Four C cells sit in a box in the underside of a launcher toy, and this door shuts them in. Datum: the opening's centre on the underside, z up.

- Opening: 106 by 56 mm along x and y, corners about 2 mm.
- Two slots in the edge at y = +28, centred on x = ±25, each 11.5 mm wide and reaching out to y = 30.5, or 11.0 and 30.3 at the floor's top. The floor beyond them is 3 mm thick, with free space above.
- One 2.9 mm screw at (0, -36), head 5.5 by 2.4 mm. Its pocket is 10.2 mm across and 4.4 deep, joined to the opening by a way 8.6 wide.
- Cells: 26.2 mm across, lying along x, axes at y = ±13.6 and z = 16.4; 0.27 kg in all.
- Ribs on the box's long walls, at x = ±12 and ±40, reach in to y = ±27.1 and end at z = 2. The door lies on them.
- Nothing may stand below z = 0. A child must not open it without a tool.

50,000 a year.

One screw satisfies the tool rule, so the far edge hooks in. I mould the door in ABS: a plate 2 mm thick, with about 0.3 mm of room round its inner face and edges that lean 10°, which lets it swing in.

Two tabs 9.6 mm wide rise through the slots and reach 4.2 mm past the opening's edge, 1.9 mm of it over the floor, with 0.15 mm of play above it. They are 1.55 mm thick there. The mould's cavity reaches up under them past the plate's edge, so no slide is needed.

At the screw a round boss stands 4.4 mm high. The head sits 2.8 mm up in it, so its 2.4 mm stay clear of the ground, and 1.6 mm of plastic is left under it. The hole is 2.9 mm, as wide as the screw's thread.

The cells' lowest line is at 16.4 − 13.1 = 3.3 mm. Four short ribs come up to 3.25 mm and carry them, so the plate itself can stay thin.

CAD program (build123d, mm):

```python
"""Battery door. The origin is the launcher's: the opening's centre, the brief's datum, lies at (-32, 88, 0)."""

from math import atan2, cos, radians, tan
from build123d import *

ADD = Mode.ADD
CUT = Mode.SUBTRACT
WALL = 2
DRAFT = 1
CLEAR = 3.2
FLOOR = 3
HEAD_ROOM = 2.8  # a screw's head lies above the ground
CELL_D = 26.2
CELL_Z = 16.4
CELL_PITCH = 27.2
BOX_AT = (-32, 88)
BOX_L = 110
BOX_W = 60
DOOR_SCREW = (-32, 52)
DOOR_TABS = (-57, -7)


def slope(angle):
    return tan(radians(angle))


def rect(x0, x1, y0, y1, r=0):
    return [(x0, y0, r), (x1, y0, r), (x1, y1, r), (x0, y1, r)]


def shifted(corners, dx=0, dy=0, side=1):
    return [(x + dx, side * y + dy, *r) for x, y, *r in corners]


def outline(corners, inset=0):
    """A face through corners (x, y) or (x, y, radius), set in by inset."""
    if sum(a[0] * b[1] - b[0] * a[1] for a, b in zip(corners, corners[1:] + corners[:1])) < 0:
        corners = corners[::-1]
    points, runs = [Vector(c[0], c[1]) for c in corners], []
    for k, point in enumerate(points):
        before, after = (point - points[k - 1]).normalized(), (points[(k + 1) % len(points)] - point).normalized()
        inward, bend = Vector(-before.Y - after.Y, before.X + after.X), atan2(before.cross(after).Z, before.dot(after))
        point += inward * (inset / (1 + before.dot(after)))
        if len(corners[k]) < 3 or not corners[k][2]:
            runs.append([point])
            continue
        radius = max(corners[k][2] - inset * (1 if bend > 0 else -1), 0.3)
        reach, bulge = radius * tan(abs(bend) / 2), radius / cos(bend / 2) - radius
        runs.append([point - before * reach, point + (after - before).normalized() * bulge, point + after * reach])
    edges = []
    for run, following in zip(runs, runs[1:] + runs[:1]):
        edges += [Edge.make_three_point_arc(*run)] if len(run) == 3 else []
        edges.append(Edge.make_line(run[-1], following[0]))
    return Face(Wire(edges))


def block(corners, z0, z1, draft=DRAFT, inset=0, mode=ADD, on=Pos()):
    """An outline at z0, extruded to z1; it narrows on the way by the draft."""
    loft([on * Pos(0, 0, z0) * outline(corners, inset), on * Pos(0, 0, z1) * outline(corners, inset + abs(z1 - z0) * slope(draft))], ruled=True, mode=mode)


def post(places, d, z0, z1, draft=0, mode=ADD, on=Pos()):
    """Round posts or holes, d across at z0; they narrow toward z1 by the draft."""
    upright = (Align.CENTER, Align.CENTER, Align.MIN)
    with Locations(*[on * Pos(x, y, z0) * Rot(0 if z1 > z0 else 180, 0, 0) for x, y in places]):
        if draft:
            Cone(d / 2, d / 2 - abs(z1 - z0) * slope(draft), abs(z1 - z0), align=upright, mode=mode)
        else:
            Cylinder(d / 2, abs(z1 - z0), align=upright, mode=mode)


BOX = shifted(rect(-BOX_L / 2, BOX_L / 2, -BOX_W / 2, BOX_W / 2, 4), *BOX_AT)
DOOR_EDGE = BOX_AT[1] + BOX_W / 2 - WALL

with BuildPart() as door:
    block(BOX, WALL, 0, 10, WALL + 0.35)
    post([DOOR_SCREW], 9.4, 0, HEAD_ROOM + 1.6, DRAFT)
    block(shifted(rect(-3.8, 3.8, 0, 10), *DOOR_SCREW), 0, WALL, 0)
    for x in DOOR_TABS:
        tab = [(-2, 0), (1.2, 0), (1.6, FLOOR + 0.15), (4.2, FLOOR + 0.15), (4.2, FLOOR + 1.7), (-0.2, FLOOR + 1.7), (-0.4, WALL), (-2, WALL)]
        block(tab, -4.8, 4.8, 0, on=Pos(x, DOOR_EDGE, 0) * Rot(0, 0, 90) * Rot(90, 0, 0))
    for side in (-1, 1):  # the cells lie on these
        block(shifted(rect(-36, -16, -0.7, 0.7), BOX_AT[0], BOX_AT[1] + side * CELL_PITCH / 2), WALL, CELL_Z - CELL_D / 2 - 0.05, 0)
        block(shifted(rect(16, 36, -0.7, 0.7), BOX_AT[0], BOX_AT[1] + side * CELL_PITCH / 2), WALL, CELL_Z - CELL_D / 2 - 0.05, 0)
    post([DOOR_SCREW], 6.2, 0, HEAD_ROOM, mode=CUT)
    post([DOOR_SCREW], CLEAR - 0.3, 0, 6, mode=CUT)

result = door.part
```
